Cover the outer side of a robot's roller drive, on the robot's right, 200 a year. Coordinates: x outward from a steel side plate; y rearward from the steering axis; z from the floor.

- Three tubular posts end at x 91, at (y, z) = (312, 205), (622, 250) and (562, 335), for M6 screws.
- A belt case moves inside. It reaches x 87 and 88 mm from its axis, which works at (480, 140), 212 mm from a pivot at (330, 290), and goes 55 up and 35 down. Its outer side is open.
- The rear, and the floor behind the case, are open too.
- Screw heads stand 7.3 off the side plate. A hinge bracket starts at y 650.

The cover comes out through a hatch opening, y 285–666 and up to z 366, whose latch reaches in to x 100. The latch's striker stands in the opening up to y 299. Above the opening the body wall protects. Someone may push with 100 N at the lower edge. Stones and wet grit fly inside.

One sheet, laser cut and bent, shuts three openings without a weld or a press tool. I use 2 mm S235, powder coated.

The face spans y 300–640 and z 74–360, so it passes the striker by 1 mm and goes through the hatch. A tongue reaches down to z 44 between y 384 and 536 and hides the open side of the belt case at its working height. With the case fully down, up to 28 mm of that side shows below; a longer tongue would meet kerbs. Fingers can reach the turning pulley there, 33 mm behind the face. So I ask the belt case's designer for a lid of 2 mm S235, which moves with the case and shuts that side at every height. It lies flush with the case's edge at x 87, fits inside the walls, which stand 78 mm from the axis, and runs 70 mm from the axis toward the pivot, past the pulley's radius of 68. M4 button heads hold its short flanges from outside, through the middle of the case's flats. There they stay within the case's reach of 88 mm and out of the 4 mm behind this cover, and the lid comes off for a change of belt. The roller must not run without it.

Two flanges turn in 84 mm from the outer face. One closes the rear, the other the floor from y 574 to 636, behind the case. They end 9 mm from the side plate, clear of its screw heads. The rear one lies at y 644, ahead of the hinge bracket. The gap between them at the corner lets both bend freely.

Three 6.6 mm holes meet the posts. A 100 N push at the tongue's tip, 206 mm below the post at z 250, bends the 340 × 2 mm section to under 100 MPa. The tip gives 6 mm and so leans on the belt case, 4 mm behind the face. The case does not spin, so this does no harm.

The model, in FreeCAD:

```python
"""Belt guard. Comes out through the right hatch. Its flanges shut the rear, and the floor behind the belt's case.

Here x is the brief's y, and y is its z. z runs inward from the cover's outer face, which lies at the brief's x 93.
BELT_GUARD_X and CASE_X count from the robot's middle, where the side plate's outer face is at 316.
"""

import math

import FreeCAD as App
import Part
from FreeCAD import Vector

UP = Vector(0, 0, 1)
CLEAR = {3: 3.4, 4: 4.5, 5: 5.5, 6: 6.6, 8: 9, 10: 11}
BELT_GUARD_Y, BELT_GUARD_Z, BELT_GUARD_X, BELT_GUARD_T, GUARD_SOLE = (300, 640), (74, 360), 407, 2, 66
CASE_X = (325, 403)
GUARD_TONGUE = [(356, 74), (384, 44), (536, 44), (564, 74)]  # hides the open side of the belt's case
GUARD_POSTS = [(312, 205), (622, 250), (562, 335)]


def flange(start, end, depth, thickness):
    """Bent up from the edge of a sheet that lies on the left of the way from start to end."""
    start, end = Vector(*start), Vector(*end)
    out = (end - start).cross(UP).normalize()

    def at(x, z):
        return end + out * x + UP * z

    # The section of a sheet that is bent with an inside radius of one thickness.
    t, s = thickness, math.sqrt(0.5)
    section = Part.Wire([
        Part.LineSegment(at(-t, 0), at(0, 0)).toShape(),
        Part.Arc(at(0, 0), at(2 * t * s, 2 * t - 2 * t * s), at(2 * t, 2 * t)).toShape(),
        Part.LineSegment(at(2 * t, 2 * t), at(2 * t, depth)).toShape(),
        Part.LineSegment(at(2 * t, depth), at(t, depth)).toShape(),
        Part.LineSegment(at(t, depth), at(t, 2 * t)).toShape(),
        Part.Arc(at(t, 2 * t), at(t * s, 2 * t - t * s), at(0, t)).toShape(),
        Part.LineSegment(at(0, t), at(-t, t)).toShape(),
        Part.LineSegment(at(-t, t), at(-t, 0)).toShape(),
    ])
    return Part.Face(section).extrude(start - end)


(front, rear), (low, high), depth = BELT_GUARD_Y, BELT_GUARD_Z, BELT_GUARD_X + BELT_GUARD_T - CASE_X[0]

# A polygon with rounded corners.
points = [(front, low), *GUARD_TONGUE, (rear, low), (rear, high), (front, high)]
polygon = Part.makePolygon([Vector(x, y, 0) for x, y in points + points[:1]])
guard = Part.Face(polygon).extrude(UP * BELT_GUARD_T)
guard = guard.makeFillet(4, [e for e in guard.Edges if e.BoundBox.ZLength > BELT_GUARD_T / 2])

guard = guard.cut([Part.makeCylinder(CLEAR[6] / 2, BELT_GUARD_T + 2, Vector(x, y, -1)) for x, y in GUARD_POSTS])
guard = guard.fuse([
    flange((rear, low + 4), (rear, high - 4), depth, BELT_GUARD_T),
    flange((rear - GUARD_SOLE, low), (rear - 4, low), depth, BELT_GUARD_T),
]).removeSplitter()

result = guard
Part.show(result)
```
